Two gripping arms of a harvester head turn on upright 25 mm pins, and this part holds the pins' upper ends to the main beam. From the beam's axis, with y negative toward the tree, the pins stand at x ±200, y -178 mm; the beam is 101.6 wide and 127 deep with 12 mm corners. Each arm can push up against the part with 11.3 kN. Two webs stand on top of it, at x ±31 to ±39, from the beam's front to y -180. M8 keeper screws lie at x ±177.5, y -165, and two M8 screws from a gripping post below at x ±16, y -210.9. The stem's back lies at y -222. It works outdoors; 150 a year.

Bending sideways from the webs to the pins sets the thickness. Each pin loads the plate with 11.3 kN x 161 mm = 1.82 kN m. Beside the web the plate is 165 mm deep from front to back, so at 19.05 mm thick it sees about 182 MPa, well inside S355. A 12.7 mm plate would see about 410 MPa and yield.

One flat laser-cut piece does the job. Its notch fits round the beam's front and 73 mm of each side, with 0.2 mm to spare at each side for welding. The front edge dips in the middle to stay 2 mm behind the stem there. The keeper holes are tapped M8, and the post's screws pass through 9 mm holes. The pin holes are reamed after welding, in line with those below, because welding would pull finished holes out of line.

The part in build123d (millimetres):

```python
"""Arm bracket."""

import math
from build123d import *

def polar(radius, angle, centre=(0, 0)):
    return (centre[0] + radius * math.cos(math.radians(angle)), centre[1] + radius * math.sin(math.radians(angle)))


def both_sides(half):
    """The corners of the right half, from the front backward, and their mirror images."""
    return [*half, *[(-c[0], *c[1:]) for c in half[::-1] if c[0]]]


T16 = 15.88
T19 = 19.05
FIT_UP = 0.2  # gap between pieces that are welded
CLEAR = {3: 3.4, 4: 4.5, 5: 5.5, 6: 6.6, 8: 9, 10: 11, 12: 13.5}
PIN_D = 25
KEEPER_SCREW = 26
STEM_BACK = -222  # where the stem lies against the head
BEAM_W = 101.6
BEAM_D = 127
BEAM_R = 12
ARM_PIVOT = (200, -178)
ARM_BRACKET = [(0, -216, 80), (125, -256, 40), (238, -232, 45), (246, -138, 36), (78, -66, 30), (78, 10, 10)]
POST_BACK = STEM_BACK + T19
POST_SCREWS = (16, -16)


def outline(corners):
    """A polygon; a third number rounds that corner."""
    with BuildSketch() as sketch:
        Polygon(*[c[:2] for c in corners], align=None)
        for x, y, radius in (c for c in corners if len(c) > 2):
            fillet(sketch.vertices().sort_by_distance((x, y, 0))[0], radius)
    return sketch.sketch


def holes(diameter, *places):
    with Locations(*places):
        Hole(diameter / 2)


def beam_notch():
    with BuildSketch() as sketch:
        with Locations((0, BEAM_D / 2)):
            RectangleRounded(BEAM_W + 2 * FIT_UP, 2 * BEAM_D, BEAM_R)
    return sketch.sketch


def pair(point):
    return [(point[0], point[1]), (-point[0], point[1])]


ARM_KEEPER = 150


def keeper_screws(pivot, angle):
    return pair(polar(KEEPER_SCREW, angle, pivot))


POST_HOLES = [(x, POST_BACK - T16 / 2) for x in POST_SCREWS]

with BuildPart() as piece:
    extrude(outline(both_sides(ARM_BRACKET)), T19)
    extrude(beam_notch(), T19, mode=Mode.SUBTRACT)
    holes(PIN_D, *pair(ARM_PIVOT))
    holes(8, *keeper_screws(ARM_PIVOT, ARM_KEEPER))
    holes(CLEAR[8], *POST_HOLES)

result = piece.part
```
